The open-topped box that holds a snow robot's main switchgear needs a lid that keeps out spray to IP65. The box is folded sheet, 160 × 190 mm outside. Its two 160 mm sides have blind M4 nuts 7 mm below the rim, 50 mm to each side of the middle. A foam seal 6 mm thick lies on the rim and should be squeezed to 4 mm. A deck passes 21 mm above the rim. The lid comes off for service, and 20 are made a year.

Squeezing foam evenly without screws through the top is the point here, since every hole above the seal could leak. I put the screws in the sides. The 4.5 mm holes lie 13 mm below the lid's top: 2 mm of sheet, 4 mm of squeezed foam and 7 mm down to the nuts. Pressing the lid down until the screws enter sets the squeeze.

It is laser cut from 2 mm 5052, which folds without cracking, then bent on the brake, tumbled and powder coated. Inside it is 0.4 mm larger than the box on each side, and the screws spring the lips onto the box.

The screwed lips are 20 mm deep and the end lips 14 mm, so water drips off below the rim. The corners are relieved for folding.

The part in build123d (millimetres):

```python
"""Switch box lid, drawn upside down: its top lies on z = 0 and the lips point up."""

import math
from build123d import *

SIDES = (-1, 1)  # either way from the middle
THIN = 2
CLEAR = {3: 3.4, 4: 4.5, 5: 5.5, 6: 6.6, 8: 9}  # clearance holes


def polar(r, angle, about=(0, 0)):
    return about[0] + r * math.cos(math.radians(angle)), about[1] + r * math.sin(math.radians(angle))


BOX_LIP = 20
BOX_GAP = 0.4
GASKET_SET = 4
LID_SCREW_DOWN = 7
SWITCH_BOX = (160, 190, 109)
LID_SCREW_X = 50


def outline(corners):
    """A polygon; a third number at a corner is its radius."""
    with BuildSketch() as sketch:
        with BuildLine():
            Polyline(*[c[:2] for c in corners], close=True)
        make_face()
        for c in corners:
            if len(c) > 2:
                fillet(sketch.vertices().sort_by_distance((*c[:2], 0))[0], c[2])
    return sketch.sketch


def folded(middle, t):
    """Section of a bent sheet from the corners of its middle line, each with its inside radius."""
    ways = [(Vector(*b[:2]) - Vector(*a[:2])).normalized() for a, b in zip(middle, middle[1:])]
    faces = {1: [], -1: []}
    for corner, a, b in zip(middle, [ways[0], *ways], [*ways, ways[-1]]):
        mitre = Vector(-a.Y - b.Y, a.X + b.X) / (1 + a.dot(b))
        for side, points in faces.items():
            p = Vector(*corner[:2]) + mitre * (side * t / 2)
            points.append((p.X, p.Y, *[r + t * (side * a.cross(b).Z < 0) for r in corner[2:]]))
    return outline(faces[1] + faces[-1][::-1])


def holes(places, d):
    with BuildSketch() as sketch:
        with Locations(*places):
            Circle(d / 2)
    return sketch.sketch


CUT = Mode.SUBTRACT


def tray(length, width, walls):
    """Sheet of 2 with its edges folded up; walls: their heights at +x, +y, -x, -y (0: none). The corners are relieved."""
    bend = 2 * THIN
    halves = (length / 2, width / 2) * 2
    flat = [half - bend * bool(h) for half, h in zip(halves, walls)]
    wide = [half - (THIN + 0.2) * bool(h) for half, h in zip(halves, walls)]
    with BuildPart() as part:
        extrude(outline([(flat[0], flat[1]), (-flat[2], flat[1]), (-flat[2], -flat[3]), (flat[0], -flat[3])]), THIN)
        for k, h in enumerate(walls):
            if h:
                out, along = Vector(*polar(1, 90 * k)), Vector(*polar(1, 90 * k - 90))
                mid, before, after = halves[k] - THIN / 2, (k + 1) % 4, k - 1
                root = folded([(flat[k] - 1, THIN / 2), (mid, THIN / 2, THIN), (mid, h)], THIN)
                extrude(Plane(along * -flat[before], out, along) * root, flat[before] + flat[after], dir=along)
                wall = folded([(mid, bend + 1), (mid, h)], THIN)
                extrude(Plane(along * -wide[before], out, along) * wall, wide[before] + wide[after], dir=along)
    return part.part


size = SWITCH_BOX

with BuildPart() as lid:
    add(tray(size[0] + 2 * (THIN + BOX_GAP), size[1] + 2 * (THIN + BOX_GAP), (BOX_LIP - 6, BOX_LIP) * 2))
    extrude(Plane.XZ * holes([(s * LID_SCREW_X, THIN + GASKET_SET + LID_SCREW_DOWN) for s in SIDES], CLEAR[4]), size[1], both=True, mode=CUT)

result = lid.part
```
